- Job: the load-bearing part of a bicycle's right crank. It takes the pedal's force to the chainrings, and the left pedal's torque from the spindle.
- Datum: spindle axis; z = 0 is the middle chainring's front, positive outboard.
- Spindle: square, 2° a flat, 12.65 mm across at its end (z = 10). It enters 15 to 18 mm, drawn on by a flanged M8 bolt.
- Puller: M22 x 1 from outboard, at least 8 mm deep.
- Pedal: 9/16 inch x 20, right-hand, 170 mm out, at least 12 mm of thread, seat below z = 46.
- Chainring web: hard 2.28 mm sheet, front at z = -3, flat to radius 17 mm. Its 31.3 mm bore has sixteen lobes, 2.9 mm wide, reaching in to radius 12.7 mm, the first 11.25° from the arm. It must not slide or rock.
- At radius 80 to 87 mm, stay outboard of z = 17.
- Load: 1,500 N, 65 mm outboard of the pedal seat.
- 300,000 a year, inside a plastic skin.

Bending and twist together set the shank. At 90 mm out it is about 20.6 x 13.1 mm and sees about 270 MPa, so unhardened C45 will do. Drop-forging suits the volume; the parting follows the arm's outward sweep, with 5° draft each way and 1 mm of stock on the faces.

The hub is a 38 mm boss. Its socket runs from the bolt seat at z = 12 to the web's back at z = -5.28, so the spindle enters 15.3 mm and ends 2 mm short of the seat. The bolt therefore does not bottom on the spindle.

The 31 mm spigot has sixteen teeth to match the web's lobes, one behind each corner of the square, which leaves at least 3.6 mm of wall. A 34 mm shoulder uses all of the web's flat. Beyond the web the spigot is a hollow lip, machined 3.3 mm long and rolled outward to 2.4 mm to clamp it; soft steel allows that.

The pedal eye is 15 mm thick, with 13.8 mm of thread between chamfers.

CAD program (CadQuery, mm):

```python
"""Arm core. The machined forging, which carries the drive. Until it is staked, its lip is straight."""

from math import hypot, radians, tan
import cadquery as cq

ARM_LENGTH = 170
SHEET = 2.28
HUB_DISH = 3
PEDAL_THREAD_D = 14.29
PEDAL_CHAMFER_D = 15.5
PULLER_D, PULLER_PITCH, PULLER_DEPTH, PULLER_CHAMFER_D = 22, 1, 10.5, 22.6  # crank puller thread M22 x 1
SQUARE, SQUARE_TAPER, SQUARE_CORNER = 12.65, 2, 1  # JIS square taper, across flats at the spindle's end
BOSS_FACE, BOLT_SEAT, SPINDLE_END = 24, 12, 10
BOSS_D, BOSS_PARTING, BOSS_ROUND = 38, 8, 4
EYE_D, EYE_BACK, EYE_FACE, EYE_PARTING = 26.5, 21.5, 36.5, 29
FORGE_DRAFT, FORGE_ROUND, FORGE_FILLET, FORGE_STOCK = 5, 2, 4, 1
SHANK = [(0, 16.8, 5.7, BOSS_PARTING, 20.5), (24, 14.2, 5.9, BOSS_PARTING, 24.2), (42, 12.3, 12, 15.8, 26), (62, 11.2, 15.4, 21, 28.8),
         (90, 10.6, 18.9, 25.2, 32), (125, 10.5, 21, 27.4, 34.1), (150, 11.4, 21.7, EYE_PARTING, 35.2), (ARM_LENGTH, 12, 22.2, EYE_PARTING, 35.8)]
SPIGOT_D, SERRATIONS, GROOVE_R, GROOVE_W, SERRATION_ROUND = 31, 16, 14.1, 3.175, 0.3
SERRATION_PLAY = 0.15  # a side, until the spigot is staked
SERRATION_AT = 180 / SERRATIONS  # a tooth backs each corner of the square
LIP_H, LEAD_IN = 3.3, 0.5  # the spigot ends in a hollow lip, clear of the square
STAKE_H, STAKE_SPREAD, STAKE_SWELL, STAKE_FLARE_D = 2.4, 1.2, 0.4, 25  # the lip as it is rolled over the middle ring
SEAL_D, SEAL_TOP = 34, 1.5  # the shoulder's milled rim, on which the cover's mould shuts
RECESS_D = PULLER_D - PULLER_PITCH
SHOULDER = -HUB_DISH
WEB_BACK = SHOULDER - SHEET
SPIGOT_END = WEB_BACK - LIP_H


def slope(angle):
    return tan(radians(angle))


def cylinder(d, bottom, height):
    """A cylinder on the hub's axis."""
    return cq.Workplane("XY", origin=(0, 0, bottom)).circle(d / 2).extrude(height)


def serration(bottom, height, spread=0, swell=0):
    """The serrated spigot. Staking spreads it outward and swells its teeth by so much a side."""
    radius = SPIGOT_D / 2 + spread
    groove = GROOVE_W - 2 * swell
    spigot = (
        cylinder(2 * radius, bottom, height)
        .polarArray(GROOVE_R + spread - swell + 3, SERRATION_AT, 360, SERRATIONS)
        .slot2D(6 + groove, groove)
        .cutBlind(height)
    )
    if spread:
        spigot = (
            spigot.edges("|Z")
            .filter(lambda e: abs(e.Center().y) > 0.1 and hypot(e.Center().x, e.Center().y) > radius - 0.1)
            .fillet(SERRATION_ROUND)
        )
    return spigot


def forging():
    """The core as forged: hub boss, shank and pedal eye, drafted both ways from the parting, with stock on the faces."""
    sections = []
    for x, half, back, parting, front in SHANK:
        low, high = (half - abs(z - parting) * slope(FORGE_DRAFT) for z in (back, front))
        points = [(-low, back), (low, back), (half, parting), (high, front), (-high, front), (-half, parting), (-low, back)]
        section = cq.Sketch().polygon(points).vertices("<Y or >Y").fillet(FORGE_ROUND)
        sections.append(section.moved(cq.Location(cq.Vector(0, 0, x))))
    forged = cq.Workplane("YZ").placeSketch(*sections).loft(ruled=True)

    hub = (0, -1, BOSS_D, SPIGOT_END, BOSS_PARTING, BOSS_FACE, BOSS_ROUND)
    eye = (ARM_LENGTH, 1, EYE_D, EYE_BACK, EYE_PARTING, EYE_FACE, FORGE_ROUND)
    for x, away, d, back, parting, front, corner in (hub, eye):
        back, front = back - FORGE_STOCK, front + FORGE_STOCK
        low, high = (d / 2 - abs(z - parting) * slope(FORGE_DRAFT) for z in (back, front))
        points = [(0, back), (low, back), (d / 2, parting), (high, front), (0, front), (0, back)]
        section = cq.Sketch().polygon(points).vertices("(<Y or >Y) and (not <X)").fillet(corner)
        boss = (
            cq.Workplane(cq.Plane((x, 0, 0), (away, 0, 0), (0, -away, 0)))
            .placeSketch(section)
            .revolve(360, (0, 0, 0), (0, 1, 0))
        )
        # The seam between boss and shank lies wholly on the shank's side of the boss
        seam = cq.selectors.BoxSelector((x, -d, back), (x - away * (d / 2 + 1), d, front), boundingbox=True)
        forged = forged.union(boss).edges(seam).fillet(FORGE_FILLET)
    return forged


def square_side(z):
    """The socket's size across flats."""
    return SQUARE + 2 * (SPINDLE_END - z) * slope(SQUARE_TAPER)


staked = True

# Hub: face, shoulder and serrated spigot
core = (
    forging()
    .cut(cylinder(BOSS_D, BOSS_FACE, 5))
    .cut(cylinder(BOSS_D, SEAL_TOP - 20, 20))
    .union(cylinder(SEAL_D, SHOULDER, SEAL_TOP - SHOULDER))
)
if staked:  # the teeth swell into the middle ring's bore, and the lip flares over it
    stake_end = WEB_BACK - STAKE_H
    core = (
        core.union(serration(WEB_BACK, SHEET, SERRATION_PLAY, SERRATION_PLAY))
        .union(serration(stake_end, STAKE_H, STAKE_SPREAD, STAKE_SWELL))
        .cut(cq.Workplane(obj=cq.Solid.makeCone(STAKE_FLARE_D / 2, RECESS_D / 2, STAKE_H, cq.Vector(0, 0, stake_end))))
    )
else:
    core = (
        core.union(serration(SPIGOT_END, SHOULDER - SPIGOT_END))
        .faces("<Z")
        .edges("%CIRCLE")
        .filter(lambda e: e.radius() > GROOVE_R)
        .chamfer(LEAD_IN)
        .cut(cylinder(RECESS_D, SPIGOT_END, LIP_H))
    )

# Bolt recess with the puller thread, and the square with a diagonal along the arm
hub_face = cq.Workplane("XY", origin=(0, 0, BOSS_FACE))
core = (
    core.copyWorkplane(hub_face)
    .cskHole(PULLER_D, PULLER_CHAMFER_D, 90, PULLER_DEPTH)
    .copyWorkplane(hub_face)
    .hole(RECESS_D, BOSS_FACE - BOLT_SEAT)
)
squares = [
    cq.Sketch()
    .rect(square_side(z), square_side(z), angle=45)
    .vertices()
    .fillet(SQUARE_CORNER)
    .moved(cq.Location(cq.Vector(0, 0, z)))
    for z in (WEB_BACK, BOLT_SEAT)
]
core = core.cut(cq.Workplane("XY").placeSketch(*squares).loft(ruled=True))

# Pedal eye: two faces and the thread
for z, outward in ((EYE_FACE, 1), (EYE_BACK, -1)):
    face = cq.Workplane(cq.Plane((ARM_LENGTH, 0, z), (1, 0, 0), (0, 0, outward)))
    core = (
        core.cut(face.circle(EYE_D / 2).extrude(5))
        .copyWorkplane(face)
        .cskHole(PEDAL_THREAD_D, PEDAL_CHAMFER_D, 90, 20)
    )

result = core
```
